A jeweller's display hand pinches a pendant between its thumb and this fingertip. The tip hinges on the finger's middle segment and must stay wherever it is put.

- Datum: the hinge pin, 2 mm in diameter and 14 mm long, fixed in the middle segment.
- That segment's rounded head is 9.6 mm thick and 12.8 mm wide, with a 5.0 mm slot across the pin.
- Friction comes from two O-rings, 3.5 × 1.8 mm, each squeezed 0.25 mm against a wall of the slot. They must stay in this part while it is pushed into the slot.
- Range: straight to 80°, with a firm stop at straight.
- The skin at the joint is 11.6 mm thick and 14.2 mm wide.
- Reach beyond the pin: 24 mm at most, to keep the hand life-size. It should look like a fingertip.
- A brief push of 20 N at the end must not break it.
- 200 a year, painted, for indoor use.

A freely shaped skin over a close-fitting hinge, at 200 a year, points to powder printing in PA12. The part is built on its side, so that the ring pockets come out round.

A 4.6 mm tongue enters the slot with 0.2 mm to spare on each side. The O-rings measure 7.1 mm outside and are pressed into 6.8 mm pockets, which hold them during assembly. The pockets are 1.35 mm deep: with the side gap, 1.55 mm remains for a 1.8 mm cord, giving the 0.25 mm squeeze. There is no boss inside the ring, which keeps the pocket small and leaves about 2 mm of tongue around it.

Between the pockets a 1.9 mm web runs on the pin. At the stop, 20 N × 21.5 mm is 0.43 N m, or about 80 N at the rim, 5.4 mm from the pin. The bore's lead-in leaves 2 × 1.6 mm to bear it, at 25 MPa, about half of the nylon's strength.

The tip is 21.5 mm long and solid, with a full pad for the pinch and a nail sunk 0.5 mm.

The part in FreeCAD (millimetres):

```python
"""Index finger tip."""

import math
import FreeCAD as App
import Part
from FreeCAD import Vector

GAP = 0.25  # between printed faces that pass each other
SEAM = 0.1  # between printed faces that meet
LEAD_IN = 0.3  # on the running bore
FAR = 150  # reach of a cutter that runs right through

# A friction ring: an O-ring of 80 Shore A, fitted dry. It is pressed into its pocket, and so stays in while the hinge is closed.
RING_BORE, RING_CORD, RING_SQUEEZE = 3.5, 1.8, 0.25
RING_GRIP = 0.15  # on the radius
LENGTH = 21.5
THICK, WIDE, BEND = 5.8, 7.1, 80  # the hinge: half its thickness and width, and its range
HOOD, HOOD_SIDE = 1, 0.7  # a head lies this far under the skin of the back, whose rim is a stop, and of the sides
RIM_ANGLE = 47  # the palm-side rim of a socket, from the segment's axis
NECK = 0.93  # a head's neck, as a share of the head
TONGUE = 4.6
TONGUE_PLAY = 0.2  # each side
TONGUE_SUNK = 0.3  # a tongue lies this far under the skin
PIN_D, PIN_RUN = 2, 2.4  # a spring pin's gripping bore, and its running bore, which clears the free pin's 2.13 to 2.35
NAIL_DEPTH, NAIL_ROOT, NAIL_DRAFT = 0.5, 0.47, 20  # the root as a share of the tip's length
NAIL = (0.66, 0.42)
TIP_ROWS = [(-0.06, 1, 1, 1), (0.17, 0.99, 1, 1), (0.42, 1.03, 0.92, 1), (0.65, 0.95, 0.84, 0.95), (0.83, 0.69, 0.8, 0.83),
            (0.94, 0.32, 0.76, 0.61), (0.988, -0.04, 0.68, 0.34), (1, -0.3, 0.52, 0.12)]


def rad(degrees):
    return math.radians(degrees)


def toward(angle, reach):
    """A point in a segment's side view, at an angle from its axis toward the palm."""
    return Vector(-reach * math.sin(rad(angle)), 0, reach * math.cos(rad(angle)))


def between(rows, steps):
    """The rows of a loft with smooth steps between them."""
    ends = [[2 * a - b for a, b in zip(rows[0], rows[1])], *rows, [2 * a - b for a, b in zip(rows[-1], rows[-2])]]
    places = [(k, i / steps) for k in range(len(rows) - 1) for i in range(steps)] + [(len(rows) - 2, 1)]
    return [[b + t * (c - a + t * (2 * a - 5 * b + 4 * c - d + t * (3 * (b - c) + d - a))) / 2 for a, b, c, d in zip(*ends[k:k + 4])] for k, t in places]


def oval(z, x0, x1, y0, y1, full=2.1, count=16):
    """Points round a section: an ellipse at a fullness of 2."""
    points = []
    for k in range(count):
        t = rad(135 + 360 * k / count)
        size = (abs(math.cos(t)) ** full + abs(math.sin(t)) ** full) ** (-1 / full)
        u, v = size * math.cos(t), size * math.sin(t)
        points.append(Vector((x0 + x1) / 2 + (x1 - x0) / 2 * u, (y0 + y1) / 2 + (y1 - y0) / 2 * v, z))
    return points


def lofted(sections):
    wires = []
    for s in sections:
        curve = Part.BSplineCurve()
        curve.interpolate(Points=s, PeriodicFlag=True, Parameters=[float(i) for i in range(len(s) + 1)])
        wires.append(Part.Wire([curve.toShape()]))
    return Part.makeLoft(wires, True, False, False, 8)


def skin(rows, steps=3):
    return lofted([oval(*row) for row in between(rows, steps)])


def sector(start, end, apex=0.0):
    """All that lies between two angles about the pin."""
    base = Vector(0, -FAR, apex)
    points = [base] + [base + toward(start + (end - start) * k / 4, 45) for k in range(5)] + [base]
    return Part.Face(Part.makePolygon(points)).extrude(Vector(0, 2 * FAR, 0))


def on_pin(radius, y0, y1):
    """A round along y."""
    cylinder = Part.makeCylinder(radius, abs(y1 - y0))
    turn = App.Rotation(Vector(0, 0, -1), Vector(-1, 0, 0), Vector(0, 1, 0), "ZXY")
    cylinder.Placement = App.Placement(Vector(0, min(y0, y1), 0), turn)
    return cylinder


def head_body(radius, wide, half=None, start=180):
    """An ellipsoid about the pin, cut off at half to each side."""
    reach = math.asin(half / wide) if half else rad(83)
    ellipse = Part.Ellipse(Vector(0, wide, 0), toward(start, radius), Vector(0, 0, 0))
    first, last = math.pi / 2 - reach, math.pi / 2 + reach
    edge = ellipse.toShape(first, last)
    a, b = ellipse.value(first), ellipse.value(last)
    rim = Part.Wire([edge, *Part.makePolygon([b, Vector(0, b.y, 0), Vector(0, a.y, 0), a]).Edges])
    return Part.Face(rim).revolve(Vector(0, 0, 0), Vector(0, -1, 0), 360)


def bore(face, radius, depth, clear=0.1):
    """A hole along y with a lead-in, into a face that looks along +y."""
    outline = [(0, clear), (0, -depth), (radius, -depth), (radius, -LEAD_IN), (radius + LEAD_IN, 0), (radius + LEAD_IN, clear), (0, clear)]
    profile = Part.Face(Part.makePolygon([Vector(x, face + y, 0) for x, y in outline]))
    return profile.revolve(Vector(0, 0, 0), Vector(0, 1, 0), 360)


def ring_pocket():
    """Radius and depth of the pocket of a ring that is squeezed along its axis."""
    return RING_BORE / 2 + RING_CORD - RING_GRIP, RING_CORD - RING_SQUEEZE - TONGUE_PLAY


def tongue_bores(pin_bore, face):
    """A pocket for a friction ring in each side of a tongue, and the running bore."""
    outer, depth = ring_pocket()
    pockets = [on_pin(outer, side * (face - depth), side * (face + 0.1)) for side in (-1, 1)]
    return [*pockets, bore(face - depth, pin_bore / 2, 2 * face + 0.1)]


def neck(grow, angle):
    """The neck under a head, lying at an angle from the axis."""
    thick = NECK * (THICK - HOOD) + grow
    wide = NECK * (WIDE - HOOD_SIDE) + grow
    ellipse = Part.Ellipse(Vector(0, -wide, 0), toward(angle - 90, thick), Vector(0, 0, 0))
    return Part.Face(Part.Wire([ellipse.toShape()])).extrude(toward(angle, 1.9 * THICK))


def with_tongue(body):
    """A segment's near end: a socket over the head before it, and a tongue with two ring pockets."""
    r, w = THICK - HOOD, WIDE - HOOD_SIDE
    part = body.cut(sector(RIM_ANGLE, 270, SEAM / 2))
    part = part.cut(head_body(r + GAP, w + GAP))
    part = part.cut(neck(GAP, 180 - BEND))
    part = part.cut(on_pin(PIN_D / 2 + GAP, -2 * w, 2 * w))
    part = part.fuse(head_body(THICK - TONGUE_SUNK, WIDE - TONGUE_SUNK, TONGUE / 2, start=0)).removeSplitter()
    for cutter in tongue_bores(PIN_RUN, TONGUE / 2):
        part = part.cut(cutter)
    return part


def row(z, pad, back, wide):
    return z, -pad, back, -wide, wide


def rounded_rectangle(x, z, wide, high, corner):
    """A wire across x, centred at height z."""
    arcs = []
    for k, (side, end) in enumerate([(1, 1), (-1, 1), (-1, -1), (1, -1)]):
        centre = Vector(x, side * (wide / 2 - corner), z + end * (high / 2 - corner))
        arcs.append([centre + Vector(0, corner * math.cos(rad(a)), corner * math.sin(rad(a))) for a in (90 * k, 90 * k + 45, 90 * k + 90)])
    edges = []
    for k in range(4):
        edges.append(Part.Arc(*arcs[k]).toShape())
        edges.append(Part.LineSegment(arcs[k][2], arcs[(k + 1) % 4][0]).toShape())
    return Part.Wire(edges)


body, nail_bed = (skin([row(z * LENGTH + sunk, pad * THICK, back * THICK - sunk, wide * (WIDE - sunk)) for z, pad, back, wide in TIP_ROWS]) for sunk in (0, NAIL_DEPTH))
half, corner = (share * WIDE for share in NAIL)
outlines = []
for x in (0.2 * THICK, 1.2 * THICK):
    flare = (x - THICK / 2) * math.tan(rad(NAIL_DRAFT))
    outlines.append(rounded_rectangle(x, (NAIL_ROOT + 1.3) / 2 * LENGTH + NAIL_DEPTH,
                                      2 * (half + flare), (1.3 - NAIL_ROOT) * LENGTH + 2 * flare, corner))
nail = Part.makeLoft(outlines, True).cut(nail_bed)

result = with_tongue(body).cut(nail)
Part.show(result)
```
